The front of a diesel engine rests on a small trestle, which bridges two rubber isolators. Design the upright wall that forms one long face of the trestle; each trestle has two.

Heights are from the isolators' tops, widths from the engine's centre line.

- Below: two foot plates, 12 mm thick, each reaching from 135 to 275 mm. An M16 bolt goes down through each into its isolator at 205 mm, and a spanner must reach it.
- Above: a top plate with its underside at 115 mm, reaching 165 mm to each side. The engine bears on it through bolts at 120 mm.
- Two cross webs meet the wall's inner face at 153 mm.
- Each isolator pushes up with at most 600 kg.
- Oil and dripping water are likely.
- Quantity: 100 a year.

The wall works as a short beam on edge. The engine presses down at 120 mm and the isolator pushes up at 205 mm, so the moment is 5.9 kN × 85 mm = 500 N m. An 8 mm plate, 103 mm high, has a section modulus of 8 × 103² / 6 = 14,100 mm³. Even if one wall carried everything, the stress would be 35 MPa, so plain S235 is enough.

The outline is a trapezium: 550 mm long at the bottom, to reach the outer ends of both feet, and 330 mm at the top, to match the top plate. The height falls away only beyond 165 mm, where less than half the moment is left. The isolator bolts lie beyond the top plate, so a spanner reaches them from above.

It is laser-cut from flat plate with no bends or holes. Everything that meets it is welded on, and the trestle is painted afterwards.

The model, in CadQuery:

```python
"""Trestle side."""

import cadquery as cq

LEG_T = 12
GUSSET_T = 8
TRESTLE_H = 127
TRESTLE_T = 12
TRESTLE_TOP = 165
TRESTLE_SPAN = 275

result = (
    cq.Workplane("YZ")
    .polyline([
        (TRESTLE_SPAN, LEG_T),
        (TRESTLE_TOP, TRESTLE_H - TRESTLE_T),
        (-TRESTLE_TOP, TRESTLE_H - TRESTLE_T),
        (-TRESTLE_SPAN, LEG_T),
    ])
    .close()
    .extrude(GUSSET_T / 2, both=True)
)
```
